- Spaces the magnets of a motor rotor evenly while their glue cures, then stays in.
- Datum: motor axis; z 0 at the flat underside of the rotor's cap, z down into the rotor.
- Magnets: 14 arcs of 20° on an even pitch, radius 14.3 to 15.98 mm, from z 1.5 to z 7.5. Each may stray 0.25° at most.
- Steel ring around it: bore 31.5 mm down to z 1.5, 32 mm below that.
- Stationary stator inside: 28 mm across, from z 2.25 down; its coils, 25.5 mm across, rise to z 1.05. It must never be touched.
- Load: light finger pressure at assembly; afterwards only its own weight at 900 rpm.
- Temperature: up to about 50 °C.
- Yearly need: 100.

Fourteen magnets leave gaps of 360 / 14 - 20 = 5.7°, about 1.5 mm wide. A finger in each gap does the spacing, and a ring joins the fingers.

The part carries almost nothing once the glue is hard, and it must not conduct flux between the magnets. A resin print suits both, and it holds fingers this small. It is made with the fingers upward, so they need no supports.

The ring is 1.5 mm high, from the cap to the magnets' upper ends, so it also sets their height. It is 31.3 mm outside, 0.1 mm a side inside the steel. Its 29 mm bore stays 0.5 mm off the stator.

The fingers are 1.37 mm wide with parallel sides, in gaps that narrow inward. That leaves 0.25° on each side at mid-depth, but 0.15° at the bore, where a magnet touches first. They reach down 4 of the magnets' 6 mm, enough to guide them. Chamfers of 0.3 mm at the tips lead each magnet in.

The cage does not centre itself well enough. Set 0.1 mm to one side in the steel, it carries some fingers 0.1 / 14.5 = 0.4° round; with the 0.15° of play, a magnet can then stray about 0.5°, twice what is allowed. So the cage is glued to the cap before the magnets go in, centred by three equal strips of shim, evenly spaced in the gap round the ring. They are about 0.1 mm thick: the thickest that go in, picked in steps of 0.01 mm. The 0.01 mm of slack that may remain lets the ring sit 0.02 mm off centre at most, or 0.08°, so a magnet strays no more than 0.15 + 0.08 = 0.23°. The strips are pulled out once the glue is hard.

The part in CadQuery (millimetres):

```python
"""Magnet cage. A ring under the hub's cap, on which the magnets stop, and a finger in each gap between them.

Here z points up and the cap's underside is at z 12; the brief counts down from 0 there.
"""

import math
import cadquery as cq

PLAY = 0.1  # a side; three strips of shim fill it, to centre the ring while it is glued
LEAD_IN = 0.3
SHOULDER_TOP = 5.4
LAMINATIONS, LAMINATION_T = 12, 0.35
STACK_Z, STACK_H = SHOULDER_TOP, LAMINATIONS * LAMINATION_T
RING_BORE = 32
RING_STEP_BORE = 31.5
POLES = 14
MAGNET_ARC = 20
MAGNET_H = 6
MAGNET_Z = STACK_Z + (STACK_H - MAGNET_H) / 2
COMB_BORE, COMB_FINGER_H, COMB_PLAY = 29, 4, 0.25  # the magnet cage spaces the magnets within so many degrees
CAP_Z = 12

outside, top, gap = RING_STEP_BORE - 2 * PLAY, MAGNET_Z + MAGNET_H, 360 / POLES - MAGNET_ARC
half = (outside + COMB_BORE) / 4 * math.radians(gap / 2 - COMB_PLAY)

finger = (
    cq.Workplane("YZ", origin=(RING_BORE / 2, 0, top - COMB_FINGER_H / 2))
    .rect(2 * half, COMB_FINGER_H)
    .extrude(-3)
    .edges("|X and <Z")
    .chamfer(LEAD_IN)
)
cage = cq.Workplane("XY", origin=(0, 0, top)).circle(RING_BORE / 2).extrude(CAP_Z - top)
for k in range(POLES):
    cage = cage.union(finger.rotate((0, 0, 0), (0, 0, 1), k * 360 / POLES - gap / 2))

# the fingers and the ring share one turned outside and one bore
tube = (
    cq.Workplane("XY")
    .circle(outside / 2)
    .extrude(CAP_Z)
    .faces(">Z")
    .edges()
    .chamfer(LEAD_IN)
    .faces(">Z")
    .workplane()
    .hole(COMB_BORE)
)

result = cage.intersect(tube)
```
